This is the fixed core of a tiny brushless motor that hangs under a quadcopter's arm. It holds the bearings and the stator. Heights are in mm from the mounting face, toward the propeller.

- Mounting: three M1.4 x 0.3 screws on a 6.6 circle, reaching 1.6 past the face; the pocket is a rounded triangle with 1.85 radius lobes about the screws.
- Two ball bearings 1 x 3 x 1, outside 2.992 to 3.000, at heights 0 to 1 and 5.9 to 6.9. Only their outer rings may be touched.
- Stator stack from 3.5 to 5.95, bore 3.83, with a flat 1.815 from the axis, opposite the first screw. It is bonded on.
- The winding's cross-overs lie outside 4.86 diameter, from height 2.5 up.
- Thrust 0.4 N toward the mounting face; heat from the winding.
- 200,000 a year.

Two bearings a few millimetres apart must run true, and the winding's heat must get out. Aluminium 6061-T6, turned from bar, does both; the flange is then milled and tapped.

- Both seats are drawn at 2.99 mm, where the bearings are 0.002 to 0.010 mm tight. They must be held to 2.986 to 2.991 mm, which keeps every bearing 0.001 to 0.014 mm tight; N7 runs up to 2.996 mm and would leave the smallest 0.004 mm loose. Between them the bore drops to 2.5 mm. That leaves a shoulder for each outer ring and clears the inner ones.
- The tube is 3.8 mm outside, which leaves a 0.4 mm wall round the bearing at its end.
- A collar of 4.6 mm ends at height 3.5. The stack sits on its step, and the cross-overs clear it by 0.13 mm.
- A flat, 1.8 mm from the axis, lines up the stack and sets where the leads come out. The wall there is still 0.3 mm.
- The flange is 1.6 mm thick, so each screw gets about five turns of thread. Its lobes have a 1.7 mm radius, with 1 mm of metal outside each thread.

CAD program (build123d, mm):

```python
"""Motor base."""

from build123d import *

MOUNT_PCD = 6.6
BASE_LOBE = 1.7
BASE_T = 1.6
MOUNT_THREAD = 1.4
COLLAR_D, TUBE_D, TUBE_BORE, TUBE_TOP = 4.6, 3.8, 2.5, 6.9
TUBE_FLAT = 1.8  # lines up the laminations, and clocks the stator to the leads' way out
BEARING_D = 3
BEARING_W = 1
BEARING_SEAT = BEARING_D - 0.01  # bearings 0.002 to 0.01 tight at this size; hold it to 2.986 to 2.991, as N7 would let some sit loose
STATOR_Z = 3.5
ON_FLOOR = (Align.CENTER, Align.CENTER, Align.MIN)


def turned(points):
    """A body of revolution about z from its half section [(r, z), ...]."""
    with BuildPart() as body:
        with BuildSketch(Plane.XZ):
            Polygon(*points, align=None)
        revolve(axis=Axis.Z)
    return body.part


def three_lobes(radius):
    """Rounded triangle about the three motor screws, one lobe on +x."""
    with BuildSketch() as outline:
        RegularPolygon(MOUNT_PCD / 2, 3)
        offset(amount=radius)
    return outline.sketch


tube, seat = TUBE_D / 2, BEARING_SEAT / 2
with BuildPart() as base:
    extrude(three_lobes(BASE_LOBE), BASE_T, dir=(0, 0, 1))
    add(turned([(0, BASE_T), (COLLAR_D / 2, BASE_T), (COLLAR_D / 2, STATOR_Z), (tube, STATOR_Z), (tube, TUBE_TOP - 0.1), (tube - 0.1, TUBE_TOP), (0, TUBE_TOP)]))
    add(turned([(0, 0), (seat + 0.08, 0), (seat, 0.08), (seat, BEARING_W), (TUBE_BORE / 2, BEARING_W), (TUBE_BORE / 2, TUBE_TOP - BEARING_W),
                (seat, TUBE_TOP - BEARING_W), (seat, TUBE_TOP - 0.08), (seat + 0.08, TUBE_TOP), (0, TUBE_TOP)]), mode=Mode.SUBTRACT)
    with PolarLocations(MOUNT_PCD / 2, 3):
        Cylinder(MOUNT_THREAD / 2, BASE_T, align=ON_FLOOR, mode=Mode.SUBTRACT)
    with Locations((-TUBE_FLAT - 0.5, 0, STATOR_Z)):
        Box(1, TUBE_D, TUBE_TOP, align=ON_FLOOR, mode=Mode.SUBTRACT)

result = base.part
```
